Top deck and four rotor guards of a 63 g quadcopter; the other pieces hang on it. Datum: floor under the rotors' middle, nose to −x, mm.

- Propellers: 46.8 across at (±32.5, ±34), blades at z 32.4 front, 46.4 rear.
- Front carrier: 1.4 screws at (−39, ±6.2), (−54.3, ±14), seats z 25.6. Its arms cross at x −32.5; hold down their covers' toes, 4.8 wide and 1.75 high, on z 21.7 at y ±9.
- Rear carrier: 1.2 screws at (16.4, ±58), (57.4, ±56), (8.3, ±17.4), (46, ±8.4); seats z 46.2, 45.9, 40.5, 39.3.
- Flight board, top z 31.6: (−16.5, ±7.5), (23, 0).
- Belly: (−5.3, ±15.3), z 31.8.
- Canopy: (−26, 0), z 41; (39.5, 0), z 43.
- Nose dome: radius 10.5 at x −53.
- Door latch at the tail, 10 wide and 1.6 thick: underside z 36.8, lifts 1.6.

Leads from below plug into the board's top. Knocks: 5 N at a guard. 50,000 a year.

The frame has to be wide, light and forgiving, so I mould it in polypropylene as a 0.7 mm shell, open downward. The screw bosses for the pieces below hang from the deck and point down, so one straight pull forms them.

The guard openings are 50 mm, which leaves 1.6 mm round the blade tips. That gap holds only in plan: over a bare rim the front blades would turn above their guards, by up to 6.4 mm at the outer front, and the rear blades by up to 3.7 mm beside the tail, so a finger from the side could reach them. So a 0.7 mm lip rises round each opening to z 33.5 in front and z 47.5 at the rear, 1.1 mm above the blades' middle, wherever the rim is lower and the canopy doesn't already stand beside the blades. The lips keep 1.9 mm from the blade tips, and all four add about 1 g. The front guards are channels 4.8 mm deep. An open channel twists easily, so zigzag ribs fill the leading legs and the walls thicken by 0.5 mm toward the roots. A cross of ribs stiffens the narrow neck between the front guards.

The flight board's bosses end in 2.6 mm spigots that locate it. A hatch in the deck above the board lets the plugs through. The canopy's screws sit in two towers, whose sockets take its bosses.

At each front arm a channel-shaped tab comes down over the arm and traps the cover's toes in a notch. The tail is notched for the latch, and the notch's roof stops the latch before it is overbent.

CAD program (build123d, mm):

```python
"""Frame."""

from functools import cache
from math import cos, hypot, radians, sin, tan
from build123d import *

WALL = 0.7
STOUT = 0.9  # ribs and lips that carry a load
DRAFT = 1
FINE_DRAFT = 0.5
GAP = 0.1
FAR = 90  # reach of trimming bodies
PILOT_D = 1.1
BOSS_D = 3.2
SHORT_PILOT_D, SHORT_CLEAR_D, SHORT_WELL_D, SHORT_BOSS_D, SHORT_SEAT_T, SHORT_PILOT = 0.95, 1.4, 2.6, 2.6, 0.6, 2.55
SOCKET = 0.6  # each boss stands this deep in a socket of the piece that is screwed to it
ROTOR_X, ROTOR_Y = 32.5, 34
JOINT_Z = 21.7  # top of the front arms, on which the covers' toes lie
GUARD_R = 25
LIPS = [(-ROTOR_X, 33.5, -48.5, 0), (ROTOR_X, 47.5, 17, 42)]  # x of the rotor, top of its lip, and the stretch in x where the canopy stands instead
RIM = 4.8  # depth of a front guard
FRONT_Z, FRONT_RISE, FRONT_DROOP = 30.4, 6, 8  # top of a front guard at its axis, and its slopes
REAR_Z, DIHEDRAL, UNDER_DIHEDRAL, SPINE_H = 46, 8, 9, 5.7
RAMP_AT, RAMP_RISE, RAMP_DROOP, RAMP_BLEND = (-18, -13, 34.7), 23.5, 19, 20
SPINE_Y = ROTOR_Y - GUARD_R
WAIST_Y, WAIST_Z, WAIST_X = 14.3, 26.3, 2.9
TAIL_X, TAIL_BLOCK_X, TAIL_BLOCK_Y, TAIL_BLOCK_Z = 50, 45.5, 6.5, 46.3
EDGE_R, RING_EDGE_R = 1, 0.6
PLAN_Z = 40  # height at which the plan holds
PLAN = [(-57.5, -13, 15), (-64.5, -33, 50), (-68, -63.3, 14), (-2, -62.8, 12), (-2, -WAIST_Y, 1.2), (4.3, -WAIST_Y, 1.2),
        (3.2, -30, 30), (9.3, -62.3, 6), (65.5, -62.3, 8), (61.5, -24.5, 25), (TAIL_X, -11, 4)]  # x, y, corner radius
TAB_W, TAB_T, TAB_FLANGE = 8, 1, 2.8  # the tab is a channel, whose legs stand on pads of the front beam
HATCH = [(-17.4, -4.4, 1), (-13.8, -4.4, 1), (-13.8, -9.8, 1.5), (19.8, -9.8, 1.5)]  # x, y, corner radius; all leads come up through it
CANOPY_SCREWS = [(-26, 41), (39.5, 43)]  # x and height of the seats
FRAME_SPRUE = (-20.3, 0)
SPRUE_HOLE = 3.4
CHIN_SCREW, EAR_SCREW, CHIN_SEAT_Z = (-39, 6.2), (-54.3, 14), 25.6  # the front carrier hangs on these, in sockets
GUARD_ZIGZAG = [(-59.2, 17.4), (-54.2, 22), (-62.6, 27.4), (-56.8, 33.6), (-65.6, 41)]  # keeps the front guard's leg from twisting
BOSS_RIBS = [(EAR_SCREW, end) for end in ((-50.8, 17.6), (-53.9, 10), (-58.6, 13))] + [(CHIN_SCREW, end) for end in ((-43.5, 4.4), (-39.9, 10.4))]
ROOT_SWELL, ROOT_TURN, ROOT_R = 0.5, 48, 22.5  # the leg's walls thicken toward its root, so many degrees ahead of inboard
NECK_RIBS, NECK_RIB_H = [((-42, 7.6), 1.3), ((-14.6, 9), 0.8)], 5  # end and thickness: a cross under the canopy keeps the neck from twisting
CORNER_SCREWS = [(16.4, 58), (57.4, 56)]
WAIST_SCREW, TAIL_SCREW = (8.3, 17.4), (46, 8.4)
GUARD_SCREWS = [*CORNER_SCREWS, WAIST_SCREW, TAIL_SCREW]
GUARD_SEAT = 3.2  # the bosses end this far under the guard's top, so that the heads lie flush
ARM_W = 4.8
TOE_H = 1.75
NOSE_X = -53
NOSE_R = 10.5
CHIN_TOP = 26.2
BELLY_TOP = 32.4
BELLY_SCREWS = [(-5.3, 15.3, 20.3), (38, 15.1, 27.5)]  # x, y, foot of the belly's own boss; the second entry goes to the rear carrier
BELLY_SEAT_Z = BELLY_TOP - SOCKET
LATCH_W = 10
LATCH_ROOM = 3.35
BOARD_T = 0.8
BOARD_Z = 30.8
BOARD_SCREWS = [(-16.5, -7.5), (-16.5, 7.5), (23, 0)]
BOARD_BOSS_D, SPIGOT_D = 3.3, 2.6  # the frame's bosses locate the flight board by their spigots
BOARD_TOP = BOARD_Z + BOARD_T


def slope(angle):
    return tan(radians(angle))


def front_z(x, y):
    """Height of the front guards' top."""
    return FRONT_Z + slope(FRONT_RISE) * (x + ROTOR_X) + slope(FRONT_DROOP) * (ROTOR_Y - abs(y))


def rear_z(y):
    """Height of the rear guards' top, which is level along the spine."""
    return REAR_Z + slope(DIHEDRAL) * (max(abs(y), SPINE_Y) - ROTOR_Y)


def floor_z(y):
    """Height of the rear carrier's underside."""
    return rear_z(0) - SPINE_H + slope(UNDER_DIHEDRAL) * (max(abs(y), SPINE_Y) - SPINE_Y)


def outline(corners, grow=0):
    """A polygon of (u, v) or (u, v, radius) corners, grown all round."""
    with BuildSketch() as sketch:
        with BuildLine():
            Polyline([c[:2] for c in corners], close=True)
        make_face()
        for u, v, radius in (c for c in corners if len(c) > 2 and c[2]):
            fillet(sketch.vertices().sort_by_distance((u, v, 0))[0], radius)
        if grow:
            offset(amount=grow, kind=Kind.INTERSECTION)
    face = sketch.face()
    return face if face.normal_at().Z > 0 else -face


def both_sides(corners):
    """The corners of the left side, followed by their mirror images."""
    return corners + [(c[0], -c[1], *c[2:]) for c in reversed(corners)]


def rectangle(x0, x1, y0, y1, radius=0):
    return [(x0, y0, radius), (x1, y0, radius), (x1, y1, radius), (x0, y1, radius)]


def drafted(face, z0, z1, angle=0):
    """The face at z0, closing in by the angle on its way up or down to z1."""
    way = (0, 0, 1 if z1 > z0 else -1)
    with BuildPart() as body:
        extrude(Pos(0, 0, z0) * face, amount=abs(z1 - z0), dir=way)
        if angle:
            draft(body.faces().sort_by(Axis.Z)[1:-1], Plane((0, 0, z0), z_dir=way), angle)
    return body.part


def brick(x0, x1, y0, y1, z0, z1, angle=0, radius=0):
    return drafted(outline(rectangle(x0, x1, y0, y1, radius)), z0, z1, angle)


def across(corners, y0=-FAR, y1=FAR, grow=0):
    """A side view (x, z) extruded from y0 to y1."""
    side = Plane.XZ.offset(-y0) * outline(corners, grow)
    with BuildPart() as body:
        extrude(side, amount=y1 - y0, dir=(0, 1, 0))
    return body.part


def along(corners, x0=-FAR, x1=FAR):
    """A front view (y, z) extruded from x0 to x1."""
    front = Plane.YZ.offset(x0) * outline(corners)
    with BuildPart() as body:
        extrude(front, amount=x1 - x0, dir=(1, 0, 0))
    return body.part


def turned(corners):
    """A half section (r, z) revolved about z."""
    half = Plane.XZ * outline(corners)
    with BuildPart() as body:
        revolve(half, Axis.Z)
    return body.part


def post(x, y, d, z0, z1, angle=0):
    """A round boss or hole, d across at z0 and closing in by the angle toward z1."""
    end = d / 2 - abs(z1 - z0) * slope(angle)
    return Pos(x, y, 0) * turned([(0, z0), (d / 2, z0), (end, z1), (0, z1)])


def pilot(x, y, z0, z1, angle=0, d=PILOT_D):
    """The hole for a screw that enters at z0 and points up, with its lead-in."""
    r = d / 2
    return Pos(x, y, 0) * turned([(0, z0), (r + 0.2, z0), (r, z0 + 0.3), (r - (z1 - z0) * slope(angle), z1), (0, z1)])


def short_pilot(x, y, z):
    return pilot(x, y, z, z + SHORT_PILOT, FINE_DRAFT, SHORT_PILOT_D)


def below(x, y, z, rise, droop):
    """What lies on the left side under a plane through (x, y, z) that climbs to the tail by rise and to the middle by droop."""
    corners = [(u, v, z + slope(rise) * (u - x) + slope(droop) * (v - y)) for u, v in ((-FAR, -FAR), (FAR, -FAR), (FAR, 0), (-FAR, 0))]
    top = Face(Wire.make_polygon(corners))
    with BuildPart() as body:
        extrude(top, amount=2 * FAR, dir=(0, 0, -1))
        split(bisect_by=Plane.XY.offset(-FAR / 2), keep=Keep.TOP)
    return body.part


def edges_between(part, first, second):
    """The edges where a face of the first kind meets one of the second; a kind is a test of the face's normal."""
    rims = [{e for f in part.faces() if kind(f.normal_at()) for e in f.edges()} for kind in (first, second)]
    return list(rims[0] & rims[1])


def faces_up(normal):
    return normal.Z > 0.5


def is_drafted(normal):
    return 0.005 < abs(normal.Z) < 0.1


def under_front(drop):
    return below(-ROTOR_X, -ROTOR_Y, FRONT_Z - drop, FRONT_RISE, FRONT_DROOP)


def under_rear(height, drop):
    """What lies on the left side under the rear guard's top or floor, lowered by drop."""
    return along([(-FAR, height(FAR) - drop), (-SPINE_Y, height(0) - drop), (0, height(0) - drop), (0, -FAR / 2), (-FAR, -FAR / 2)])


@cache
def under_deck(drop=0):
    """What lies under the frame's top on the left side: front guard, blended ramp and rear guard."""
    with BuildPart() as deck:
        add(under_front(drop))
        add(below(*RAMP_AT[:2], RAMP_AT[2] - 1.1 * drop, RAMP_RISE, RAMP_DROOP))
        fillet(edges_between(deck.part, lambda n: n.Z > 0.95, lambda n: 0.5 < n.Z < 0.95), RAMP_BLEND + drop)
        add(brick(WAIST_X, FAR, -FAR, 0, 0, FAR))
        add(under_rear(rear_z, drop), mode=Mode.INTERSECT)
    return deck.part


@cache
def under_rim():
    """What lies under the frame's lower edge on the left side."""
    with BuildPart() as rear:
        add(across([(WAIST_X - 2.2, -FAR / 2), (WAIST_X - 2.2, WAIST_Z), (WAIST_X - 0.5, WAIST_Z + 1.6), (WAIST_X + 0.5, REAR_Z),
                    (WAIST_X + 0.5, FAR), (FAR, FAR), (FAR, -FAR / 2)]))
        add(under_rear(floor_z, -WALL), mode=Mode.INTERSECT)
    with BuildPart() as rim:
        add(across([(-FAR, -FAR / 2), (-FAR, REAR_Z), (-6.4, REAR_Z), (-4.6, WAIST_Z), (WAIST_X, WAIST_Z), (WAIST_X, -FAR / 2)]))
        add(under_front(RIM), mode=Mode.INTERSECT)
        add(rear.part)
    return rim.part


def plan_body(inset=0, swell=0):
    corners = [(x + swell * (k < 2) / (k + 1), y, r) for k, (x, y, r) in enumerate(PLAN)]
    return drafted(outline(both_sides(corners), (PLAN_Z - 15) * slope(DRAFT) - inset), 15, 55, DRAFT)


def opening(x, y, r, z):
    """A round opening of radius r at height z, wider at the top."""
    return post(x, y, 2 * (r + (60 - z) * slope(DRAFT)), 60, 10, DRAFT)


def guard_openings(grow=0, side=-1):
    return [opening(-ROTOR_X, side * ROTOR_Y, GUARD_R + grow, FRONT_Z), opening(ROTOR_X, side * ROTOR_Y, GUARD_R + grow, REAR_Z)]


def guard_lips():
    """Lips round the left openings, which keep fingers from the blades; they stop short of the canopy."""
    r, depth = GUARD_R + RING_EDGE_R / 2, 10
    lean = depth * slope(FINE_DRAFT)
    with BuildPart() as lips:
        for x, top, start, end in LIPS:
            add(Pos(x, -ROTOR_Y, 0) * turned([(r - lean, top - depth), (r + WALL + lean, top - depth), (r + WALL, top), (r, top)]))
            add(brick(start, end, -ROTOR_Y / 2, 0, top + 1, 0, DRAFT), mode=Mode.SUBTRACT)
        add(under_deck(WALL / 2), mode=Mode.SUBTRACT)
    return lips.part


def nose_opening(grow=0):
    return opening(NOSE_X, 0, NOSE_R + GAP + grow, CHIN_TOP)


def tail_block(inset=0):
    return brick(TAIL_BLOCK_X + inset, TAIL_X - 0.6 - inset, inset - TAIL_BLOCK_Y, TAIL_BLOCK_Y - inset,
                 rear_z(0) - 1.5, TAIL_BLOCK_Z - inset, DRAFT, 1.5 - inset)


@cache
def frame_room(wall=WALL, swell=0):
    """The hollow under the frame's left half."""
    shift, turn = GUARD_R + swell - ROOT_R, radians(ROOT_TURN)
    with BuildPart() as room:
        add(plan_body(wall, swell))
        add(under_deck(wall), mode=Mode.INTERSECT)
        fillet(edges_between(room.part, faces_up, is_drafted), EDGE_R - wall)
        add([*guard_openings(wall), nose_opening(wall)], mode=Mode.SUBTRACT)
        if swell:
            add(opening(-ROTOR_X - shift * sin(turn), shift * cos(turn) - ROTOR_Y, ROOT_R + wall, FRONT_Z), mode=Mode.SUBTRACT)
        add(tail_block(wall))
        split(bisect_by=Plane.XZ, keep=Keep.TOP)
    return room.part


def frame_tab():
    """The tab that comes down on a front arm and holds the toes of its cover."""
    x, top = -ROTOR_X, front_z(-ROTOR_X - TAB_W / 2, SPINE_Y) - WALL / 2
    with BuildPart() as tab:
        half, face = TAB_W / 2, GAP - SPINE_Y
        channel = [(half, face), (half, face + TAB_FLANGE), (half - TAB_T, face + TAB_FLANGE), (half - TAB_T, face + TAB_T)]
        add(drafted(outline([(x + u, y) for u, y in channel] + [(x - u, y) for u, y in reversed(channel)]), top + 2, JOINT_Z, FINE_DRAFT))
        add(under_front(WALL / 2), mode=Mode.INTERSECT)
        add(brick(x - ARM_W / 2 - GAP, x + ARM_W / 2 + GAP, -ROTOR_Y, 0, JOINT_Z, JOINT_Z + TOE_H), mode=Mode.SUBTRACT)
    return tab.part


def hanging_boss(x, y, z, d):
    """A screw boss from the left half's deck down to z."""
    with BuildPart() as boss:
        add(post(x, y, d, z, 55, -FINE_DRAFT))
        add(under_deck(WALL / 2), mode=Mode.INTERSECT)
    return boss.part


def rib(start, end, low, high, thickness=WALL):
    """An upright rib on the left side between two points of the plan, which grows from its edge at low toward high."""
    a, b = Vector(start[0], -start[1]), Vector(end[0], -end[1])
    half = (b - a).length / 2 + thickness / 4
    return Plane((a + b) / 2, x_dir=b - a, z_dir=(0, 0, 1)) * brick(-half, half, -thickness / 2, thickness / 2, low, high, -FINE_DRAFT)


def frame_ribs():
    """Ribs that tie the bosses to the walls, and keep the root of a front guard from twisting"""
    (x, y), boss = BOARD_SCREWS[1], BELLY_SCREWS[0]
    room = frame_room(WALL / 2) - under_front(RIM - 0.4)
    ribs = [rib(a, b, front_z(*b) - RIM - 1, REAR_Z) for a, b in [*BOSS_RIBS, *zip(GUARD_ZIGZAG, GUARD_ZIGZAG[1:])]]
    ribs += [rib(a, b, BELLY_TOP + 0.4, REAR_Z, t) for a, b, t in (((x, y + 1.1), boss, WALL), (boss, (0, boss[1]), 1.2))]
    return [blade & room for blade in ribs]


def neck_cross():
    """The left half of the cross on the neck, from a boss of the chin by the canopy's tower to a boss of the flight board"""
    tower, top = (CANOPY_SCREWS[0][0], 0), front_z(*CHIN_SCREW) + NECK_RIB_H
    with BuildPart() as cross:
        add([rib(tower, end, REAR_Z, BOARD_Z, thickness) for end, thickness in NECK_RIBS])
        add(across([(-43, 0), (-43, top - 4), (-39, top - 0.5), (tower[0], CANOPY_SCREWS[0][1]), (-18, CANOPY_SCREWS[0][1] + 1.5), (-14, 41), (-14, 0)], -FAR, 0), mode=Mode.INTERSECT)
        add(under_deck(WALL / 2), mode=Mode.SUBTRACT)
    return cross.part


def canopy_tower(x, z):
    """The left half of a tower that carries a boss of the canopy at height z."""
    with BuildPart() as tower:
        add(post(x, 0, SHORT_BOSS_D + 0.2 + 2 * STOUT, z + SOCKET, BOARD_Z, -DRAFT))
        split(bisect_by=Plane.XZ, keep=Keep.TOP)
        add(brick(-FAR, FAR, -FAR, 0, 0, min(z - SHORT_SEAT_T, rear_z(0) - WALL)) & under_deck(WALL / 2), mode=Mode.SUBTRACT)
    return tower.part


def latch_notch():
    """Room in the frame's tail for the door's latch to lift; its roof stops the latch."""
    y, low = -LATCH_W / 2 - 0.5, floor_z(0)
    return along([(y - 0.2, low), (y, low + LATCH_ROOM), (0, low + LATCH_ROOM), (0, low)], TAIL_BLOCK_X)


def guard_seat_z(y):
    """Where a boss of the frame stands on the rear carrier."""
    return rear_z(y) - GUARD_SEAT


@cache
def make_frame():
    with BuildPart() as frame:
        add(plan_body())
        add(under_deck(), mode=Mode.INTERSECT)
        fillet(edges_between(frame.part, faces_up, is_drafted), EDGE_R)
        add(guard_openings(), mode=Mode.SUBTRACT)
        rings = [e for e in edges_between(frame.part, faces_up, is_drafted) if hypot(abs((e @ 0.5).X) - ROTOR_X, (e @ 0.5).Y + ROTOR_Y) < GUARD_R + 0.5]
        fillet(rings, RING_EDGE_R)
        add([tail_block(), guard_lips()])
        split(bisect_by=Plane.XZ, keep=Keep.TOP)
        add([nose_opening(), frame_room(WALL, ROOT_SWELL), under_rim()], mode=Mode.SUBTRACT)
        add([frame_tab(), *frame_ribs(), neck_cross()])

        # Bosses for the carriers, the belly and the flight board
        for x, y, z in [*((x, y, guard_seat_z(y)) for x, y in GUARD_SCREWS), (*BELLY_SCREWS[0][:2], BELLY_SEAT_Z)]:
            add(hanging_boss(x, -y, z, SHORT_BOSS_D))
            add(short_pilot(x, -y, z), mode=Mode.SUBTRACT)
        for x, y in (CHIN_SCREW, EAR_SCREW):
            add(hanging_boss(x, -y, CHIN_SEAT_Z, BOSS_D))
            add(pilot(x, -y, CHIN_SEAT_Z, front_z(x, y) - STOUT), mode=Mode.SUBTRACT)
        for (x, y), depth in zip(BOARD_SCREWS[::2], (5.3, 9)):
            add([hanging_boss(x, y, BOARD_TOP, BOARD_BOSS_D), post(x, y, SPIGOT_D, BOARD_TOP, BOARD_Z + GAP / 2, 6)])
            add(pilot(x, y, BOARD_Z + GAP / 2, BOARD_TOP + depth, 0, SHORT_PILOT_D), mode=Mode.SUBTRACT)

        # Ways for the leads and for the door's latch
        add(drafted(outline(both_sides(HATCH)), BOARD_TOP, REAR_Z), mode=Mode.SUBTRACT)
        add(latch_notch(), mode=Mode.SUBTRACT)
        add([canopy_tower(*seat) for seat in CANOPY_SCREWS])
        mirror(about=Plane.XZ)

        # Sockets for the canopy's bosses
        for x, z in CANOPY_SCREWS:
            add([post(x, 0, SHORT_BOSS_D + 0.2, z, z + 3), post(x, 0, SHORT_CLEAR_D, z, z - 3), post(x, 0, SHORT_WELL_D, z - SHORT_SEAT_T, BOARD_Z, -DRAFT)], mode=Mode.SUBTRACT)
        add(post(*FRAME_SPRUE, SPRUE_HOLE, BOARD_TOP, REAR_Z), mode=Mode.SUBTRACT)
    return frame.part


result = make_frame()
```
